- Front end of a servo motor: bolts it to the machine, holds the front bearing and closes the housing. Distances run back from the mounting face, on the shaft's axis.
- Machine: pilot 80 j6 in a recess 3 mm deep; four 7 mm holes on a 100 mm circle, on the diagonals.
- Bearing 40 mm outside, from 7 to 19 mm, kept from the front by a 15° bevelled bore circlip 40 × 1.75.
- An optional lip seal, 47 mm outside and 7 wide, sits ahead of the bearing.
- Housing: 88.6 mm square, joint at 9.9 mm, bore 78 mm, sealed by a 75 × 1.5 O-ring.
- Four M4 socket-head bolts clamp the housing, at (−40.5, 23.2) seen from the rear, and every 90°. Heads stay below the mounting face.
- The potted winding starts 21 mm back outside a radius of 27 mm, and 25.3 mm back within it.
- Bearing load 543 N radial; torque 7.91 N m.
- Dusty indoor air, 0 to 40 °C. 5,000 a year.

The bearing must run true to the pilot, so face, pilot and bearing seat are cut in one chucking. The joint, its spigot and the holes are machined too. The rest can stay as cast: A380, die-cast, which 5,000 a year pays for.

A solid plate would cast badly, so I core it. Four pockets between hub and pilot ring go down to 9 mm and leave a 3 mm web. The four broad diagonal ribs are hollow behind, with about 3 mm over the hollow, and the plate is cored from the back to 3.5 to 4.5 mm under the mounting face.

The bearing stands on a 3 mm thick shoulder. In front of it a groove with a 15° flank lets the circlip wedge the play out. The lip between groove and seal seat is 1.75 mm thick at its root. The 47 mm seal seat ends 4.2 mm behind the face.

A 77.97 mm spigot, 6.1 mm long, centres the housing and carries the O-ring. The bolt heads sit in open notches with their floor at 6.5 mm, so a 4 mm head ends 2.5 mm below the face.

CAD program (CadQuery, mm):

```python
"""Front flange."""

import math
import cadquery as cq

STOCK = 0.5  # left on cast faces that are machined
DRAFT, CORE_DRAFT = 1.5, 3
LEAD_IN = 0.5
SPIGOT_PLAY = 0.03
CORD_GROOVE_W = 2
CORD_GROOVE_DEPTH = 1.15
CLEAR = {2.5: 2.9, 3: 3.4, 4: 4.5}
FLANGE_W, FLANGE_T, FLANGE_CORNER = 89.4, 9.9, 5
MOUNT_CIRCLE, MOUNT_HOLE = 100, 7
PILOT_D, PILOT_H, PILOT_BORE = 80, 2.8, 71.5
HUB_D, HUB_BACK_D, HUB_END, HUB_HOLE = 53.5, 49, 22, 34
SEAL_SEAT_D, SEAL_SEAT_DEPTH = 47, 7  # takes the optional lip seal 17 x 47 x 7
POCKET_FLOOR, WEB_BACK = 9, 12
RIB_W, RIB_TOP, RIB_RAMP_R, RIB_RAMP_END = 16, 2.5, 29.5, 0.5
EJECTOR_D, EJECTOR_R, EJECTOR_APART, EJECTOR_DEPTH = 4.4, 32.6, 8, 0.3
RIB_CORE, RIB_CORE_R, RIB_CORE_FLOOR = (6.5, 10), 30.5, 5.5
PLATE_CORE, PLATE_CORE_FLOOR = [(39.6, 11, 1.2), (41.6, 26.8, 1.5), (31.2, 26.8, 1.5)], 3.5  # in the back of each corner
PLATE_SLOT_R, PLATE_SLOT_W, PLATE_SLOT_FROM, PLATE_SLOT_ARC = 41.3, 2.6, -19, 71  # between the tie bolts
FLANGE_SPIGOT_L, FLANGE_SPIGOT_BORE, FLANGE_CORD_Z = 6.1, 70, 12
TIE_BOLT = (-40.5, 23.2)
NOTCH_R, NOTCH_FLOOR, NOTCH_FLARES = 4.1, 6.5, (8, 40)
FRONT_BEARING = (17, 40, 12, 24.4)
CIRCLIP_T = 1.75
CIRCLIP_BEVEL, CIRCLIP_BEVEL_D, CIRCLIP_GROOVE_D, CIRCLIP_SLOT = 15, 39, 44.2, 2.1  # the wedge takes up 0.3
FRONT_BEARING_AT = 7  # close behind the seal seat, which keeps the shaft load's overhang short
CIRCLIP_AT = FRONT_BEARING_AT - CIRCLIP_T
FRONT_SEAT_END = FRONT_BEARING_AT + FRONT_BEARING[2]
STATOR_SEAT_D = 78


def polar(radius, degrees):
    return radius * math.cos(math.radians(degrees)), radius * math.sin(math.radians(degrees))


def turned(point, degrees):
    u, v = polar(1, degrees)
    return (point[0] * u - point[1] * v, point[0] * v + point[1] * u, *point[2:])


def slope(degrees):
    return math.tan(math.radians(degrees))


def outline(corners):
    """A flat face through corners (u, v) or (u, v, radius)."""
    points = [cq.Vector(corner[0], corner[1], 0) for corner in corners]
    flat = cq.Sketch().face(cq.Wire.makePolygon(points, close=True))
    for u, v, *radius in corners:
        if radius:
            flat = flat.reset().vertices(cq.NearestToPointSelector((u, v, 0))).fillet(radius[0])
    return flat.reset()


def profile(corners):
    """Half a section (radius, z), to revolve about z."""
    return cq.Workplane("XZ").placeSketch(outline(corners))


def cord_groove(spigot_d, z):
    root = spigot_d / 2 - CORD_GROOVE_DEPTH
    return profile([(root, z), (spigot_d, z), (spigot_d, z + CORD_GROOVE_W), (root, z + CORD_GROOVE_W)])


TIE_BOLTS = [turned(TIE_BOLT, 90 * k) for k in range(4)]
MOUNT_HOLES = [polar(MOUNT_CIRCLE / 2, 45 + 90 * k) for k in range(4)]


def screw_notch(z, grow):
    """The open notch round a tie bolt's head, as it is at height z."""
    up, down = NOTCH_FLARES
    radius = NOTCH_R + grow
    upper, lower = polar(radius, 90 - up), polar(radius, down - 90)
    lower_out, upper_out = polar(14, 180 + down), polar(10, 180 - up)
    return (
        cq.Workplane("XY", origin=(*TIE_BOLT, z))
        .moveTo(*upper)
        .threePointArc((radius, 0), lower)
        .lineTo(lower[0] + lower_out[0], lower[1] + lower_out[1])
        .lineTo(upper[0] + upper_out[0], upper[1] + upper_out[1])
        .close()
        .val()
    )


def plate_slot(z, width):
    """The curved slot in the back of the plate, as it is at height z."""
    start, end = PLATE_SLOT_FROM, PLATE_SLOT_FROM + PLATE_SLOT_ARC
    middle = (start + end) / 2
    inner, outer = PLATE_SLOT_R - width / 2, PLATE_SLOT_R + width / 2
    return (
        cq.Workplane("XY", origin=(0, 0, z))
        .moveTo(*polar(outer, start))
        .threePointArc(polar(outer, middle), polar(outer, end))
        .threePointArc(turned((PLATE_SLOT_R, width / 2), end), polar(inner, end))
        .threePointArc(polar(inner, middle), polar(inner, start))
        .threePointArc(turned((PLATE_SLOT_R, -width / 2), start), polar(outer, start))
        .close()
        .val()
    )


def flange_casting():
    front, back, top = -STOCK, FLANGE_T + STOCK, -PILOT_H - STOCK
    spigot_end, lean = FLANGE_T + FLANGE_SPIGOT_L + STOCK, slope(CORE_DRAFT)
    seat_floor, pocket_lean = SEAL_SEAT_DEPTH - PILOT_H - STOCK, (POCKET_FLOOR - top) * lean
    casting = (
        cq.Workplane("XY", origin=(0, 0, back))
        .placeSketch(cq.Sketch().rect(FLANGE_W, FLANGE_W).vertices().fillet(FLANGE_CORNER))
        .extrude(front - back, taper=DRAFT)
    )
    # pilot ring, spigot and bearing hub
    casting = casting.union(
        profile([(0, top), (PILOT_D / 2 + STOCK, top), (PILOT_D / 2 + STOCK + 0.2, front), (STATOR_SEAT_D / 2 + STOCK + 0.2, back),
                 (STATOR_SEAT_D / 2 + STOCK, spigot_end), (FLANGE_SPIGOT_BORE / 2, spigot_end), (FLANGE_SPIGOT_BORE / 2 - 0.3, WEB_BACK, 0.8),
                 (HUB_BACK_D / 2 + 0.6, WEB_BACK, 1), (HUB_BACK_D / 2, HUB_END, 1), (0, HUB_END)]).revolve())
    # cored bore
    casting = casting.cut(
        profile([(0, top), (SEAL_SEAT_D / 2 - 0.3, top), (SEAL_SEAT_D / 2 - 0.6, seat_floor, 0.8), (FRONT_BEARING[1] / 2 - 0.3, seat_floor),
                 (FRONT_BEARING[1] / 2 - 0.9, FRONT_SEAT_END - STOCK, 0.8), (HUB_HOLE / 2 + 0.2, FRONT_SEAT_END - STOCK),
                 (HUB_HOLE / 2, HUB_END), (0, HUB_END)]).revolve())
    # four deep pockets, between four broad ribs
    ribs = (
        cq.Workplane("XY", origin=(0, 0, top))
        .polarArray(PILOT_BORE / 2 - 4, 45, 360, 4)
        .rect(RIB_W, RIB_W)
        .extrude(WEB_BACK - top, taper=-CORE_DRAFT)
        .cut(profile([(HUB_D / 2 - 1, top), (PILOT_D, top), (PILOT_D, RIB_TOP), (RIB_RAMP_R + 0.3, RIB_TOP), (RIB_RAMP_R, RIB_RAMP_END),
                      (HUB_D / 2 - 1, -PILOT_H)]).revolve())
    )
    pockets = profile([(HUB_D / 2, top), (PILOT_BORE / 2, top), (PILOT_BORE / 2 - pocket_lean, POCKET_FLOOR, 1),
                       (HUB_D / 2 + pocket_lean, POCKET_FLOOR, 1)]).revolve().cut(ribs)
    casting = casting.cut(pockets)
    # ejector marks
    marks = [turned((EJECTOR_R - 0.3, side * EJECTOR_APART / 2), angle) for angle in range(45, 360, 90) for side in (-1, 1)]
    casting = casting.cut(
        cq.Workplane("XY", origin=(0, 0, RIB_TOP)).pushPoints(marks).circle(EJECTOR_D / 2).extrude(EJECTOR_DEPTH))
    # the ribs are hollow behind
    rib_core = (
        cq.Workplane("XY", origin=(RIB_CORE_R, 0, WEB_BACK))
        .placeSketch(cq.Sketch().rect(*RIB_CORE).vertices().fillet(2))
        .extrude(RIB_CORE_FLOOR - WEB_BACK, taper=4)
    )
    for angle in range(45, 360, 90):
        casting = casting.cut(rib_core.rotate((0, 0, 0), (0, 0, 1), angle))
    # and so is the plate
    plate_core = (
        cq.Workplane("XY", origin=(0, 0, back))
        .placeSketch(outline(PLATE_CORE))
        .extrude(PLATE_CORE_FLOOR - back, taper=4)
    )
    slot_floor = PLATE_CORE_FLOOR + 1
    slot_floor_w = PLATE_SLOT_W - 2 * (back - slot_floor) * slope(4)
    slot = cq.Workplane(obj=cq.Solid.makeLoft([plate_slot(back, PLATE_SLOT_W), plate_slot(slot_floor, slot_floor_w)], True))
    notch = cq.Workplane(obj=cq.Solid.makeLoft([screw_notch(NOTCH_FLOOR, 0), screw_notch(front, (NOTCH_FLOOR - front) * lean)], True))
    for angle in range(0, 360, 90):
        for core in (plate_core, slot, notch):
            casting = casting.cut(core.rotate((0, 0, 0), (0, 0, 1), angle))
    return casting


FLANGE_SPIGOT_D, FLANGE_SPIGOT_END = STATOR_SEAT_D - SPIGOT_PLAY, FLANGE_T + FLANGE_SPIGOT_L
SEAL_SEAT_END = SEAL_SEAT_DEPTH - PILOT_H
FLANGE_FRONT = [(SEAL_SEAT_D / 2 - 2, -PILOT_H), (PILOT_D / 2 - LEAD_IN, -PILOT_H), (PILOT_D / 2, LEAD_IN - PILOT_H), (PILOT_D / 2, 0, 0.4), (FLANGE_W * 0.72, 0)]
FLANGE_BACK = [(FLANGE_SPIGOT_BORE / 2 - 1, FLANGE_SPIGOT_END), (FLANGE_SPIGOT_D / 2 - LEAD_IN, FLANGE_SPIGOT_END),
               (FLANGE_SPIGOT_D / 2, FLANGE_SPIGOT_END - LEAD_IN), (FLANGE_SPIGOT_D / 2, FLANGE_T, 0.4), (FLANGE_W * 0.72, FLANGE_T)]
FLANGE_BORE = [(SEAL_SEAT_D / 2 + LEAD_IN, -PILOT_H), (SEAL_SEAT_D / 2, LEAD_IN - PILOT_H), (SEAL_SEAT_D / 2, SEAL_SEAT_END, 0.4),
               (FRONT_BEARING[1] / 2 + LEAD_IN, SEAL_SEAT_END), (FRONT_BEARING[1] / 2, SEAL_SEAT_END + LEAD_IN),
               (FRONT_BEARING[1] / 2, FRONT_SEAT_END, 0.4), (HUB_HOLE / 2 - 1, FRONT_SEAT_END)]
CIRCLIP_WEDGE = [(d / 2, CIRCLIP_AT + (d - CIRCLIP_BEVEL_D) / 2 * slope(CIRCLIP_BEVEL)) for d in (CIRCLIP_BEVEL_D, CIRCLIP_GROOVE_D)]


def cut_away(contour, z):
    """What a lathe takes off between a contour and the height z."""
    return profile([*contour, (contour[-1][0], z), (contour[0][0], z)])


def bored(contour):
    """What a boring bar takes out, inside a contour."""
    return profile([*contour, (0, contour[-1][1]), (0, contour[0][1])])


flange = (
    flange_casting()
    .cut(cut_away(FLANGE_FRONT, -2 * PILOT_H).revolve())
    .cut(cut_away(FLANGE_BACK, HUB_END).revolve())
    .cut(bored(FLANGE_BORE).revolve())
    .cut(cord_groove(FLANGE_SPIGOT_D, FLANGE_CORD_Z).revolve())
    .cut(cut_away(CIRCLIP_WEDGE, CIRCLIP_AT + CIRCLIP_SLOT).revolve())
    .copyWorkplane(cq.Workplane("XY", origin=(0, 0, HUB_END)))
    .pushPoints(MOUNT_HOLES)
    .hole(MOUNT_HOLE)
    .pushPoints(TIE_BOLTS)
    .hole(CLEAR[4])
)

result = flange
```
